- Covers an electronics bay on top of a robot's hull, and must come off with the arm in place.
- Datum: x from the middle, y forward of the rear axle, z from the gasket seat.
- Hull: outer faces at x ±173; a wall at y −35; a step down at y 185.
- The gasket needs the lid's underside at z 2.
- Three hooded vents and a socket stand out from the wall over the rear edge, from z 11 up. The gaps between them are centred on x 0 and ±52.
- With the arm down, its beams pass over the lid at x ±135.5 to ±160.5, from z 16 up at the rear edge and rising forward by 10°.
- Threads in the seat: M5 at x ±154, y −10, 72, 154, and at x ±52, y −25, 170.
- Load: gasket pressure, a hand leaning on it, seven cable tie mounts stuck on top. Their cables run on to the horn, microphone, rear camera and radio, which stay on the robot.
- Rain and mud. 25 a year.

With vents 11 mm above the seat and the arm's beams not much higher, the lid can't be lifted straight off. Once the ties on top are cut, it has to rise a few millimetres and slide out sideways. Any turned-down edge would catch on the hull, so I leave it as a flat sheet.

It is 2 mm 5052, laser-cut and powder-coated, 346 × 219 with 2 mm corners. Its top lies at z 4, which leaves 7 mm under the vents.

The rear edge stops 1 mm short of the wall, and the front ends flush with the step. Ten screws, at most 104 mm apart, press the gasket evenly without ribs. Their holes are 6 mm, half a millimetre over the usual clearance, because the threads sit in a welded frame that may have moved.

With the arm right down, the beams leave only 17 mm above the lid at the two side screws at y −10. A 3 mm hex key, with its 20 mm short leg, doesn't go in there, and an arm with a blown fuse can't be raised. Those two screws must be M5 × 10 with hexagon heads, on 1 mm washers, so that an 8 mm spanner turns them from the side. They need 14.5 mm above the lid to lift clear of their washers, so they also come out under the beams. I ask the designer of the hull's assembly for them, in place of the button heads there. The model doesn't have these screws and washers yet, only the sheet and its holes, and until they are fitted the lid can't come off with the arm right down.

CAD program (CadQuery, mm):

```python
"""Bay lid. Comes off with the arm in place, and opens the way to the hull board and its fuses.

z = 0 is the lid's top, 4 above the gasket seat.
"""

import cadquery as cq

SIDES = (-1, 1)


def both(*points):
    """Each point and its image on the other side."""
    return [(s * p[0], *p[1:]) for p in points for s in SIDES]


CLEAR = {3: 3.4, 4: 4.5, 5: 5.5, 6: 6.6, 8: 9, 10: 11}
HULL_X = 173
BRIDGE_Y = -35
BAY_Y = 185
LID_T = 2
BAY_SCREWS = both((154, -10), (154, 72), (154, 154), (52, -25), (52, 170))  # the two at y -10 need hexagon heads, for a spanner under the arm's beams

lid = (
    cq.Workplane("XY", origin=(0, (BRIDGE_Y + 1 + BAY_Y) / 2, -LID_T))
    .rect(2 * HULL_X, BAY_Y - BRIDGE_Y - 1)
    .extrude(LID_T)
    .edges("|Z")
    .fillet(2)
)
lid = lid.cut(
    cq.Workplane("XY", origin=(0, 0, -LID_T))
    .pushPoints(BAY_SCREWS)
    .circle((CLEAR[5] + 0.5) / 2)
    .extrude(LID_T)
)

result = lid
```
